This part closes the drive end of a small slide, holds the screw's bearings and carries the motor kit. Datum: the step in the housing that it seats on, 16.9 to 20 across; measure rearward.

- **Housing:** 20 H7 bore to 6.2, M21 × 0.75 from 7.5 to 14.2, where the housing ends.
- **Bearings:** two, 16 across and 5 wide, with a 0.1 shim between, from 2.7 to 12.8. An M17 × 0.5 ring, 2.5 long, clamps them from the front by their outer rings, which are flat from 13.4 out.
- **Motor kit:** clamps on a 20.5 pilot, 5 long beyond the housing, in a vee 2.8 wide and 0.8 deep that starts 1.1 from the housing. A 2 mm key pin in the housing's rear face, 12 off the axis and 30° from the top, clocks it.
- **Inside, turning:** a lock nut 9.2 across corners, then a hub sweeping 11.6. The hub's clamp screw lies crosswise at 17.45, 3.4 off the axis, and needs a 1.5 mm key in place.

Bearing loads: 114 N radial, 57 N axial. Mass matters. 1,200 a year.

Bearing seat, housing fit and motor pilot have to be concentric, or the coupling runs out of line. Making them one piece of 6061-T6, turned in one chucking, settles that.

The nose is 19.96 across and fits the H7 bore; the M21 × 0.75 thread behind it only pulls. It is 4.8 long with a relief behind.

The bearings go in from the front against a shoulder with a 13 mm opening. That touches only the outer ring, and clears the sweeping hub by 0.7. The M17 thread is larger than the 16 mm seat, so bearings pass through it undamaged.

Four 1.8 mm holes in the rear face take a pin spanner. They leave just 0.35 mm to the root of the vee. I accept that, since the face between the 13 mm opening and the vee is narrow.

A 2 mm cross hole, 3.4 off the axis, lets the key reach the hub's screw.

The model, in OpenSCAD:

```openscad
// Collar. The bearings' housing and the motor flange's pilot in one. Origin in the nose, which seats on the housing's step.

$fn = 96;
EPS = 0.01;

STROKE = 25;
LENGTH = 78.6;  // yoke face to housing rear, retracted
LEAD_IN = 0.3;
EDGE = 0.15;  // broken edge
SLIP = 0.04;  // off the shaft, for pilots
POINT_ANGLE = 118;
CARRIAGE_Y = 25.1;  // its middle behind the yoke's face
CARRIAGE_HOLES = [for (p = [[-1, -1], [1, -1], [1, 1], [-1, 1]]) [p[0] * 6, p[1] * 6.5]];  // M2 on 12 x 13
HOUSING_L = 67;
HOUSING_Y = LENGTH - HOUSING_L;
NECK_LAND = 0.4;
RAMP = 0.2;  // shallow lead-in where a seat's land is narrow
RAMP_L = 0.6;
ACCESS_D = 4;
COLLAR_SEAT_D = 20;  // H7
COLLAR_THREAD_D = 21;
KEY_PIN_ANGLE = 30;
ACCESS_HOLES = [for (p = CARRIAGE_HOLES) [p[0], CARRIAGE_Y - HOUSING_Y + p[1]]];
PISTON_L = 3.6;
BUFFER_T = 1;
BEARING_D = 16;  // ISO 15, 625
BEARING_W = 5;
SHIM_T = 0.1;
LOCK_NUT_T = 2.5;
RETAINER_D = 17;
RETAINER_T = 2.5;
RETAINER_SET = 0.2;
RETAINER_RELIEF_D = 17.1;  // of its thread in the collar
RETAINER_RELIEF_W = 0.9;
COLLAR_D = 20.5;  // pilot of the motor flange
COLLAR_OUT = 5;
OPENING_D = 13;
COLLAR_THREAD_L = 4.8;
COLLAR_RELIEF_D = 19.9;
COLLAR_RELIEF_W = 1.3;
COLLAR_CHAMFER = 0.5;
VEE_START = 1.1;  // the motor flange clamps in it
VEE_W = 2.8;
VEE_DEPTH = 0.8;
SPANNER_HOLE_D = 1.8;
SPANNER_HOLE_DEPTH = 2.5;
SPANNER_HOLE_R = 8.2;
BREATHER_D = 1.2;
KEY_HOLE_D = 2;  // a 1.5 key reaches the hub's clamp screw through the collar
CLAMP_Z = 2.2;
CLAMP_OFFSET = 3.4;
STOP_Y = HOUSING_Y + max([for (p = ACCESS_HOLES) p[1]]) + ACCESS_D / 2 + NECK_LAND;  // the neck's rear face is the outer stop
PISTON_Y = STOP_Y + STROKE + BUFFER_T;
RETAINER_Y = PISTON_Y + PISTON_L + BUFFER_T;  // its front face is the inner stop
COLLAR_Y = RETAINER_Y - RETAINER_SET;  // the nose seats on the housing's step
COLLAR_IN = LENGTH - COLLAR_Y;
BEARING_Y = RETAINER_Y + RETAINER_T;
SHOULDER_Y = BEARING_Y + SHIM_T / 2;
LOCK_NUT_Y = SHOULDER_Y + 2 * BEARING_W;
HUB_Y = LOCK_NUT_Y + LOCK_NUT_T;

nose = COLLAR_SEAT_D - SLIP;
rear = COLLAR_IN + COLLAR_OUT;
relief = COLLAR_IN - COLLAR_RELIEF_W;
thread = relief - COLLAR_THREAD_L;
mouth = BEARING_Y - COLLAR_Y;
seat = mouth + RETAINER_RELIEF_W;
shoulder = mouth + 2 * BEARING_W + SHIM_T;

function point_length(d) = d / 2 / tan(POINT_ANGLE / 2);

// Outline of the collar outside the housing, with its vee.
function collar_pilot() =
    let (vee = COLLAR_IN + VEE_START, root = COLLAR_D - 2 * VEE_DEPTH)
    [[COLLAR_D, COLLAR_IN], [COLLAR_D, vee], [root, vee + VEE_DEPTH],
     [root, vee + VEE_W - VEE_DEPTH], [COLLAR_D, vee + VEE_W],
     [COLLAR_D, rear - LEAD_IN], [COLLAR_D - 2 * LEAD_IN, rear]];

module drilled_hole(d, depth) {
    rotate_extrude()
        polygon([[0, -depth - point_length(d)], [d / 2, -depth], [d / 2, EPS], [0, EPS]]);
}

// A turned part from (diameter, z) corners.
module turned(points) {
    rotate_extrude()
        polygon([for (p = points) [p[0] / 2, p[1]]]);
}

module collar() {
    difference() {
        turned(concat(
            [[RETAINER_D + 2 * EDGE, 0], [nose - 2 * RAMP, 0], [nose, RAMP_L], [nose, thread],
             [COLLAR_THREAD_D, thread + COLLAR_CHAMFER], [COLLAR_THREAD_D, relief],
             [COLLAR_RELIEF_D, relief], [COLLAR_RELIEF_D, COLLAR_IN]],
            collar_pilot(),
            [[OPENING_D + 2 * EDGE, rear], [OPENING_D, rear - EDGE], [OPENING_D, shoulder],
             [BEARING_D, shoulder], [BEARING_D, seat + LEAD_IN], [BEARING_D + 2 * RAMP, seat],
             [RETAINER_RELIEF_D, seat], [RETAINER_RELIEF_D, mouth],
             [RETAINER_D, mouth], [RETAINER_D, EDGE]]));

        // in line with the hub's clamp screw
        translate([0, -CLAMP_OFFSET, HUB_Y + CLAMP_Z - COLLAR_Y])
            rotate([0, 90, 0])
                cylinder(d = KEY_HOLE_D, h = COLLAR_D);

        for (a = [0 : 90 : 270])
            rotate([0, 0, a])
                translate([SPANNER_HOLE_R, 0, rear])
                    drilled_hole(SPANNER_HOLE_D, SPANNER_HOLE_DEPTH);

        translate([0, 0, COLLAR_IN + VEE_START + VEE_W / 2])
            rotate([90, 0, -KEY_PIN_ANGLE])
                cylinder(d = BREATHER_D, h = COLLAR_D);
    }
}

collar();
```
